This piece passes a track drive's torque, 168 Nm steady and 336 Nm peak, from a 35 mm shaft to a toothed sprocket. Its datum is the outer face of the shaft's bearing, whose inner ring it must press on. A cassette shaft seal, which has its own running surface and whose sleeve grips a 48 mm neck, sits from 1 to 9 mm, in a fixed housing that ends at 9 mm. The shaft has a 10 × 8 key from 10.5 to 55.5 mm, ends at 59.5 mm and takes an end bolt with a 56 mm washer. The sprocket is 15 mm thick, with its inner face at 28.5 mm, a 64.4 mm bore and six M10 screws on an 88 mm circle. Mud and water surround it. Build 80 a year.

Every surface but the keyway and the screw holes is round, so the hub is turned from C45 in one piece, then broached and tapped.

The key decides the material. 336 Nm at 17.5 mm radius is 19.2 kN. On about 35 mm of straight key, of which 3 mm stand out of the shaft, that presses with 183 MPa, which C45 carries with a margin.

From the bearing outward come a 48 mm neck for the seal, a 110 mm flange from 12 to 28.5 mm, and a 64 mm spigot that centres the sprocket. The flange clears the fixed housing by 3 mm. Its 16.5 mm thickness gives the M10 screws a full thread without nuts.

The hub is 60 mm long, 0.5 mm longer than the shaft reaches. The end washer therefore presses on the hub and clamps it against the bearing, not on the shaft's end. Zinc plating keeps off rust.

CAD program (CadQuery, mm):

```python
"""Sprocket hub. z runs outward, and the bearing's outer face, the brief's datum, is at z = 61."""

import cadquery as cq

TUB_X = 165
TRACK_X = 262
SPROCKET_T = 15
HUB_BOLTS = (88, 6)
SHAFT_D = 35
SHAFT_SEATS = (7, 44)
SHAFT_BEARING_W = 17
HUB_END = 121
KEY_W = 10
KEY_RISE = 3.3
SPROCKET_AT = TRACK_X - SPROCKET_T / 2 - TUB_X

start = SHAFT_SEATS[1] + SHAFT_BEARING_W
profile = [(SHAFT_D + 2, start), (46, start), (48, start + 1), (48, 73), (108, 73), (110, 74), (110, SPROCKET_AT), (64, SPROCKET_AT),
           (64, HUB_END - 1), (62, HUB_END), (SHAFT_D + 1, HUB_END), (SHAFT_D, HUB_END - 0.5), (SHAFT_D, start + 1)]
hub = (
    cq.Workplane("XZ")
    .polyline([(d / 2, z) for d, z in profile])
    .close()
    .revolve(360, (0, 0, 0), (0, 1, 0))
)

keyway = (
    cq.Workplane("XY", origin=(0, 0, start))
    .box(SHAFT_D / 2 + KEY_RISE, KEY_W, HUB_END - start, centered=(False, True, False))
)

d, count = HUB_BOLTS
bolt_holes = (
    cq.Workplane("XY", origin=(0, 0, 73))
    .polarArray(d / 2, 0, 360, count)
    .circle(10 / 2)
    .extrude(SPROCKET_AT - 73)
)

result = hub.cut(keyway).cut(bolt_holes)
```
